Please design the compound gear that drives the output wheel of a micro servo. It spins freely on a fixed, greased 1.0 mm steel pin. Z 0 is its underside, where it rests on another gear; a fixed face at Z 6.8 stops it from above, and it needs 0.15 mm of end play.

Both neighbours turn on one axis, 6.0 mm from the pin:
- the driving pinion: 10 teeth, module 0.3, 25° pressure angle, shift 0.35, tip radius 1.9, up to Z 2.0. The reduction here is 2.9:1.
- the driven wheel: 23 teeth, module 0.4, 25°, shift -0.15, tip radius 4.87, Z 2.15 to 6.55. The reduction is 23:7.

The housing's side walls are 5.2 mm from the pin. The driven wheel takes 53 N at its teeth at rated torque, and 67 N for moments when the servo jams. The air may be damp. Quantity: 100,000 a year.

A ratio of 2.9 from ten teeth gives a 29-tooth wheel, and 23:7 gives a seven-tooth pinion. I mould both as one piece, so no joint has to carry the torque.

The pinion sees up to 67 N, so the material is PA6-GF30. Its root radius is 1.08 mm. With a 1.04 mm bore, 0.56 mm of plastic remains under the teeth. It is 4.85 mm long and covers the whole face of the driven wheel at either end of the play.

The wheel is 1.8 mm thick with a tip radius of 4.67 mm. It ends 0.35 mm below the driven wheel, which overlaps it, so the two can tilt on their bores without rubbing. Total height is 6.65 mm, which leaves the 0.15 mm of end play.

The gate sits in a 0.2 mm dimple under the wheel, 2.9 mm from the axis. Jams remain the weak case, and the root strength needs a test.

The model, in FreeCAD:

```python
"""Third gear."""

import math
import FreeCAD as App
import Part
from FreeCAD import Vector

CENTRES = 6.0
STOP_H = 7.35  # the fixed face above this gear; STOP_H, DECK_TOP and the GEAR_..._H heights count from the housing's seam, 0.55 below this gear's underside
DECK_TOP = -2.1
THRUST_BOSS = (1.1, 0.2)  # radius and height of the boss under the first gear
STAGE_3 = (0.3, (10, 0.35, 1.9), (29, 0.18, 4.67))
STAGE_4 = (0.4, (7, 0.15, 1.86), (23, -0.15, 4.87))
PRESSURE_ANGLE = 25
BACKLASH = 0.04  # taken off the wheels
ROOT_CLEARANCE = 0.05
BORE_PLAY = 0.04  # the bores are formed by ground core pins
END_PLAY = 0.15  # of each stack of gears and of the output
FACE_GAP = 0.35  # between overlapping wheels: the end play, the tilt of both on their bores, and 0.05 to spare
BORE_CHAMFER = 0.15
GATE_X = 2.9
GATE_DIMPLE = (0.8, 0.2)  # radius and depth of the recess that hides a wheel's gate
GEAR_1_FACE = 0.7
GEAR_2_FACE = 1.05
GEAR_3_FACE = 1.8
GEAR_1_H = DECK_TOP + THRUST_BOSS[1]
GEAR_2_H = GEAR_1_H + GEAR_1_FACE + FACE_GAP
GEAR_3_H = GEAR_2_H + GEAR_2_FACE + FACE_GAP
PIN_D = 1.0


def polar(radius, degrees):
    return Vector(radius * math.cos(math.radians(degrees)), radius * math.sin(math.radians(degrees)), 0)


def spline(points):
    curve = Part.BSplineCurve()
    curve.interpolate(points)
    return curve.toShape()


def toothed(module, gear, root, backlash, first_tooth):
    """Involute spur gear outline with full round roots, one tooth centred at the angle first_tooth."""
    teeth, shift, tip = gear
    alpha = math.radians(PRESSURE_ANGLE)
    base = module * teeth / 2 * math.cos(alpha)
    foot = max(base, root + 0.4 * module)
    thickness = module * (math.pi / 2 + 2 * shift * math.tan(alpha)) - backlash

    def half_angle(radius):
        roll = math.acos(min(base / radius, 1))
        return math.degrees(thickness / (module * teeth) + math.tan(alpha) - alpha - math.tan(roll) + roll)

    radii = [foot + (tip - foot) * k / 4 for k in range(5)]
    pitch = 360 / teeth
    rising = [polar(r, first_tooth - half_angle(r)) for r in radii]
    falling = [polar(r, first_tooth + half_angle(r)) for r in reversed(radii)]
    tooth = [
        spline(rising),
        Part.Arc(rising[-1], polar(tip, first_tooth), falling[0]).toShape(),
        spline(falling),
        Part.Arc(falling[-1], polar(root, first_tooth + pitch / 2), polar(foot, first_tooth + pitch - half_angle(foot))).toShape(),
    ]
    outline = [edge.rotated(Vector(0, 0, 0), Vector(0, 0, 1), k * pitch) for k in range(teeth) for edge in tooth]
    return Part.Face(Part.Wire(outline))


def pinion_outline(stage, toward, centres=CENTRES):
    """The pinion of a stage, a tooth pointing at its wheel."""
    module, pinion, (_, _, wheel_tip) = stage
    return toothed(module, pinion, centres - wheel_tip - ROOT_CLEARANCE, 0, toward)


def wheel_outline(stage, toward, centres=CENTRES):
    """The wheel of a stage, a gap facing its pinion."""
    module, (_, _, pinion_tip), wheel = stage
    return toothed(module, wheel, centres - pinion_tip - ROOT_CLEARANCE, BACKLASH, toward + 180 / wheel[0])


wheel = wheel_outline(STAGE_3, 180)
face = GEAR_3_FACE
pinion = pinion_outline(STAGE_4, 180)
height = STOP_H - GEAR_3_H - END_PLAY
shaft_d = PIN_D
gates = 1
gate_x = GATE_X

gear = wheel.extrude(Vector(0, 0, face))
gear = gear.fuse(pinion.translated(Vector(0, 0, face)).extrude(Vector(0, 0, height - face))).removeSplitter()
bore_r = (shaft_d + BORE_PLAY) / 2
sink_r = bore_r + BORE_CHAMFER
gear = gear.cut(Part.makeCylinder(bore_r, height))
gear = gear.cut(Part.makeCone(sink_r, 0, sink_r))
for k in range(gates):
    gear = gear.cut(Part.makeCylinder(*GATE_DIMPLE, polar(gate_x, k * 360 / gates)))

result = gear
Part.show(result)
```
